The foot of a robot arm stands upright on a table and carries the first joint. Heights are from the table, angles from one dowel.

- Table: four M8 bolts at 45°, 135°, 225° and 315° and two 8 mm dowels at 0° and 180°, all on Ø132.
- Joint hub: Ø88.99, underside at 83, held by twelve radial countersunk M4 screws at 91, every 30° from 15°, but the first at 18°.
- Seal band round that joint: needs a Ø100 seat from 85 to 97. A Ø116 housing turns above 86.
- Cover below: Ø120 × 1.5, eight M3 on Ø113 from 22.5°, O-ring 106 × 1; heads clear of the table.
- Supply socket: M20 × 1.5 at 180°, height 38, flange 29 across.
- M4 earth screw from below, 45 from the axis at 90°; a hold for a 4.3 mm wire bundle near height 62.
- Loads: 150 N m twisting, 150 N m tilting. Splashes.
- 3,000 a year.

The base must pass 150 N m to four bolts and leave its inside free for wiring. It is sand-cast in A356 round one core, because the hollow widens to Ø110 between openings of Ø104 and Ø82. It is then milled from below, from above, at the socket and, turned from screw to screw, from the side for the twelve radial holes, and painted.

The foot is Ø149, just the bolt circle plus a 17 mm washer face. Even if one far bolt took all the tilting, it would carry 150 / 0.1405 = 1,070 N, which is little for an M8. A flare leads from the foot into a wall 5.4 mm thick.

At the top, a sleeve of Ø100 outside and Ø89 inside leaves 5.5 mm for the countersunk heads. The hub rests on a ledge 3.5 mm wide. The socket gets a solid Ø32 boss, tapped through. The cover lies in a recess 4 mm deep, so its screw heads stay above the table. A 6 mm bar cast across the inside takes the cable tie.

The part in CadQuery (millimetres):

```python
"""Base."""

import math
import cadquery as cq

SHOULDER_HEIGHT = 152
SEAM = 1  # running gap between two links
LEAD_IN = 0.5
EDGE = 0.3
STOCK = 2  # left on cast faces that are machined
PITCH = {2.5: 0.45, 3: 0.5, 4: 0.7, 6: 1, 12: 1, 14: 1, 20: 1.5}
CLEARANCE = {2.5: 2.9, 3: 3.4, 4: 4.5, 8: 9}
SUNK_HEAD = 2.24  # ISO 10642: head over thread
SUNK_HOLE = {3: 3.2, 4: 4.5}
LOCATING_TURN = 3  # one screw of each coupling stands out of step, so that it fits one way only
SUNK_BY = 0.25  # a radial head lies under the spigot's round face

# the large joint, which the base carries
FRONT = 66  # front face to the branch's axis
HUB = 89  # coupling: the hub that a spigot takes
HUB_DEPTH = 2
SPIGOT = 100
SPIGOT_L = 12
SCREW_AT = 6  # radial screws from the branch's face
THROAT = 82
M = 4  # thread of the joint's screws
N = 12  # screws in a circle
BOLT_ANGLES = [360 * k / N for k in range(N)]
COUPLING_ANGLES = [a + 180 / N + (0 if a else LOCATING_TURN) for a in BOLT_ANGLES]

BASE_H = SHOULDER_HEIGHT - FRONT - SEAM
BASE_D = 114.8
FOOT_D = 149
FOOT_T = 12
FOOT_FLARE = (128, 48)  # diameter on the foot, height at which it runs out
FOOT_PCD = 132
FOOT_BOLT = 8
FOOT_BOLT_ANGLES = (45, 135, 225, 315)
FOOT_SPOT = (17, 10)  # spot face for an ISO 7089 washer: diameter, height
FOOT_DOWEL = (8, 8)  # H7, deep
FOOT_DOWEL_ANGLES = (0, 180)
BASE_BORE = 104
BASE_COVER = (120, 1.5, 4)  # diameter, sheet, depth of its recess
BASE_SEAL = (106, 1, 0.8)  # O-ring's bore and cord, depth of its rebate
BASE_COVER_R = 56.5
BASE_COVER_M = 3
BASE_COVER_DEPTH = 7.5
BASE_COVER_ANGLES = [22.5 + 45 * k for k in range(8)]
BRIDGE_D = 6  # cast bar for a cable tie
BASE_BRIDGE = (-40, 0, 62)
INLET_Z = 38
INLET_BOSS = (32, 66)  # diameter, face from the axis
INLET_M = 20
EARTH_R = 45
EARTH_LUG = (12, 12, 22)  # wide, underside, top
EARTH_M = 4


def turned(points):
    """A solid of revolution about z, from its (r, z) outline."""
    return cq.Workplane("XZ").polyline(points).close().revolve(360, (0, 0, 0), (0, 1, 0))


def polar(r, angle, z=0):
    return (r * math.cos(math.radians(angle)), r * math.sin(math.radians(angle)), z)


def drill_depth(m, depth):
    return depth + 2.5 * PITCH[m]


def drilled(d, depth):
    """A blind hole that runs up from z = 0."""
    return turned([(0, 0), (d / 2, 0), (d / 2, depth), (0, depth + 0.3 * d)])


def tapped(m, depth):
    """A tapped hole that runs up from z = 0."""
    core, deep = (m - PITCH[m]) / 2, drill_depth(m, depth)
    return turned([(0, 0), (m / 2, 0), (m / 2, depth), (core, depth), (core, deep), (0, deep + 0.6 * core)])


def countersunk(m, depth):
    head, hole = SUNK_HEAD * m / 2 + SUNK_BY, SUNK_HOLE[m] / 2
    return turned([(0, EDGE), (head + EDGE, EDGE), (hole, hole - head), (hole, -depth), (0, -depth)])


def spigot():
    """The sleeve on a branch, whose face is z = 0."""
    return (
        cq.Workplane("XY", origin=(0, 0, -1))
        .circle(SPIGOT / 2)
        .extrude(SPIGOT_L + 1)
        .faces(">Z")
        .edges()
        .chamfer(EDGE)
    )


def bore_spigot(body, z):
    """Cuts the seat for a hub, and the radial screw holes, in the spigot on the face at that height."""
    r, end = HUB / 2, SPIGOT_L
    seat = turned([(0, -HUB_DEPTH), (r, -HUB_DEPTH), (r, end - LEAD_IN), (r + 2 * LEAD_IN, end + LEAD_IN), (0, end + LEAD_IN)])
    body = body.cut(seat.translate((0, 0, z)))
    screw = (
        countersunk(M, (SPIGOT - HUB) / 2 + 1)
        .rotate((0, 0, 0), (0, 1, 0), 90)
        .translate((SPIGOT / 2, 0, z + SCREW_AT))
    )
    for angle in COUPLING_ANGLES:
        body = body.cut(screw.rotate((0, 0, 0), (0, 0, 1), angle))
    return body


INLET = cq.Workplane("YZ", origin=(-INLET_BOSS[1], 0, INLET_Z))  # looks inward


def base_skin():
    r, (flare_d, flare_h) = BASE_D / 2, FOOT_FLARE
    skin = (
        cq.Workplane("XZ")
        .moveTo(0, BASE_H)
        .lineTo(r, BASE_H)
        .lineTo(r, flare_h)
        .tangentArcPoint((flare_d / 2, FOOT_T + 2), relative=False)
        .lineTo(flare_d / 2 + 2, FOOT_T)
        .lineTo(FOOT_D / 2 - 1.5, FOOT_T - 0.5)
        .lineTo(FOOT_D / 2, FOOT_T - 2)
        .lineTo(FOOT_D / 2, 0)
        .lineTo(0, 0)
        .close()
        .revolve(360, (0, 0, 0), (0, 1, 0))
        .faces(">Z")
        .edges()
        .chamfer(LEAD_IN)
    )
    return skin.union(INLET.circle(INLET_BOSS[0] / 2).extrude(20))


def base_room():
    r = BASE_BORE / 2
    lip = BASE_H - HUB_DEPTH - 4
    top = BASE_H + SPIGOT_L + 1
    room = turned([
        (0, -1), (r, -1), (r, FOOT_T), (r + 3, FOOT_T + 6), (r, FOOT_FLARE[1] + 2),
        (r, lip - 3), (r - 3, lip), (THROAT / 2, lip), (THROAT / 2, top), (0, top),
    ])
    lug = (
        cq.Workplane("XY", origin=(0, EARTH_R + 8, EARTH_LUG[1] - STOCK))
        .slot2D(16 + EARTH_LUG[0], EARTH_LUG[0], 90)
        .extrude(EARTH_LUG[2] - EARTH_LUG[1] + STOCK)
    )
    bridge = cq.Workplane("XZ", origin=BASE_BRIDGE).circle(BRIDGE_D / 2).extrude(BASE_D / 2, both=True)
    return room.cut(lug).cut(bridge)


piece = base_skin().union(spigot().translate((0, 0, BASE_H))).cut(base_room())
piece = bore_spigot(piece, BASE_H)

# cover and its seal
piece = piece.cut(cq.Workplane("XY").circle(BASE_COVER[0] / 2 + 0.25).extrude(BASE_COVER[2]))
piece = piece.cut(cq.Workplane("XY").circle(BASE_SEAL[0] / 2 + BASE_SEAL[1]).extrude(BASE_COVER[2] + BASE_SEAL[2]))
for angle in BASE_COVER_ANGLES:
    piece = piece.cut(tapped(BASE_COVER_M, BASE_COVER_DEPTH).translate(polar(BASE_COVER_R, angle, BASE_COVER[2])))

# foot bolts and dowels
foot_bolts = cq.Workplane("XY", origin=(0, 0, FOOT_SPOT[1])).polarArray(
    FOOT_PCD / 2, FOOT_BOLT_ANGLES[0], 360, len(FOOT_BOLT_ANGLES)
)
piece = piece.cut(foot_bolts.circle(CLEARANCE[FOOT_BOLT] / 2).extrude(-FOOT_T))
piece = piece.cut(foot_bolts.circle(FOOT_SPOT[0] / 2).extrude(FOOT_FLARE[1]))
for angle in FOOT_DOWEL_ANGLES:
    piece = piece.cut(drilled(*FOOT_DOWEL).translate(polar(FOOT_PCD / 2, angle)))

# cable inlet
piece = piece.cut(
    cq.Workplane("YZ", origin=(-INLET_BOSS[1], 0, INLET_Z)).circle(INLET_M / 2).extrude(18)
)

# earth screw
earth = (0, EARTH_R, EARTH_LUG[1])
piece = piece.cut(cq.Workplane("XY", origin=earth).circle(EARTH_M / 2).extrude(EARTH_LUG[2] - EARTH_LUG[1]))
piece = piece.cut(cq.Workplane("XY", origin=earth).circle(EARTH_LUG[0] / 2 + 0.5).extrude(-STOCK))

result = piece
```
